- Job: ends a floor-standing pillar at the top and carries a removable cap, on which a load arm turns.
- Datum: the pillar's axis and the sawn top of its tube.
- Pillar: S355 tube, 219 mm outside, 8 mm wall.
- Cap: 20 mm flange resting on this part's upper face. Its 149.4 mm spigot reaches 8 mm below that face, and a 100 mm boss 40 mm below it.
- Cap screws: eight M10 × 35 on a 190 mm circle, the first at 22.5°.
- Load at the cap joint: 9.9 kN sideways from any direction, acting 130 mm above the joint, and 3 kN down.
- The cap must still fit once this part is joined to the tube.
- Indoors. 150 a year.

The ring has to weld to the tube and still offer a true seat and sound threads. S355 matches the tube and welds without preheating at this size. I turn it from hollow bar.

A 199 mm spigot, 8 mm long, leads it into the 203 mm tube bore. With 4 mm of play it can sit 2 mm off, so the welding jig sets the ring true to the pillar's axis. A closer spigot of 202 mm wouldn't enter every tube: 1% on the diameter and 0.5 mm on the wall let the bore fall to 216.8 − 17 = 199.8 mm, 2.2 mm too small for it. At 199 mm there is still 0.8 mm of play in that tube. A welded tube also has a bead inside, so I ask the tube's designer to have any bead ground flush for the top 10 mm. A 2 mm bevel at the tube's edge makes room for the weld. The 150 mm bore takes the cap's spigot with 0.6 mm of play, for what the weld draws in, and lets the boss pass.

The side load makes 9.9 × 0.13 = 1.29 kN m at the joint. The worst screw sees 4 × 1,290 / (8 × 0.19) = 3.4 kN, little for an M10. The screws reach 15 mm into the ring, so the threads are 17 mm deep. With their pilots they need 24 mm, hence a ring 25 mm high. They are tapped in a jig after welding.

The part in FreeCAD (millimetres):

```python
"""Column ring."""

import math
import FreeCAD as App
import Part
from FreeCAD import Vector

UP = Vector(0, 0, 1)
DOWN = Vector(0, 0, -1)
PITCH = {2: 0.4, 2.5: 0.45, 3: 0.5, 4: 0.7, 5: 0.8, 6: 1, 8: 1.25, 10: 1.5, 12: 1.75, 16: 2}  # ISO metric coarse


def polar(radius, angle):
    return radius * math.cos(math.radians(angle)), radius * math.sin(math.radians(angle))


def ring_of(diameter, count, z=0, first=0):
    return [Vector(*polar(diameter / 2, first + 360 * k / count), z) for k in range(count)]


def tapped(points, along, d, depth):
    """A blind thread has three pitches of pilot under it."""
    pitch = PITCH[d]
    return [(p, along, round(d - pitch + 0.001, 1), depth + 3 * pitch, d, depth) for p in points]


COLUMN_D = 219
COLUMN_WALL = 8
CAP_REGISTER = 150
RING_T = 25
RING_SPIGOT = 8
CAP_SCREWS = ring_of(190, 8, z=RING_T, first=22.5)


def stand(point, way=UP):
    """The place whose z points along way."""
    return App.Placement(point, App.Rotation(UP, way))


def half_section(*corners):
    """The face that a turned piece is revolved from. Corners are (diameter, z), with a chamfer as a third size."""
    points, spots = [], [Vector(c[0] / 2, 0, c[1]) for c in corners]
    for k, (corner, spot) in enumerate(zip(corners, spots)):
        if len(corner) > 2:
            for other in (spots[k - 1], spots[(k + 1) % len(spots)]):
                points.append(spot + (other - spot).normalize() * corner[2])
        else:
            points.append(spot)
    return Part.Face(Part.makePolygon(points + [points[0]]))


def sink(piece, bores):
    """Cuts the holes of a table into the piece."""
    tools = []
    for at, along, d, depth, tap, tap_depth in bores:
        section = half_section((0, 1), (tap, 1), (tap, -tap_depth), (d, -tap_depth), (d, -depth), (0, -depth - 0.3 * d))
        tool = section.revolve(Vector(0, 0, 0), UP, 360)
        tools.append(tool.transformed(stand(at, along * -1).toMatrix()))
    return piece.cut(tools)


RING_HOLES = tapped(CAP_SCREWS, DOWN, 10, 17)

spigot = COLUMN_D - 2 * COLUMN_WALL - 4  # the tube's tolerances let its bore fall 3.2 under nominal
ring = half_section(
    (CAP_REGISTER, -RING_SPIGOT, 1),
    (spigot, -RING_SPIGOT, 1),
    (spigot, 0),
    (COLUMN_D, 0, 2),
    (COLUMN_D, RING_T, 0.5),
    (CAP_REGISTER, RING_T, 1),
).revolve(Vector(0, 0, 0), UP, 360)
ring = sink(ring, RING_HOLES)

result = ring
Part.show(result)
```
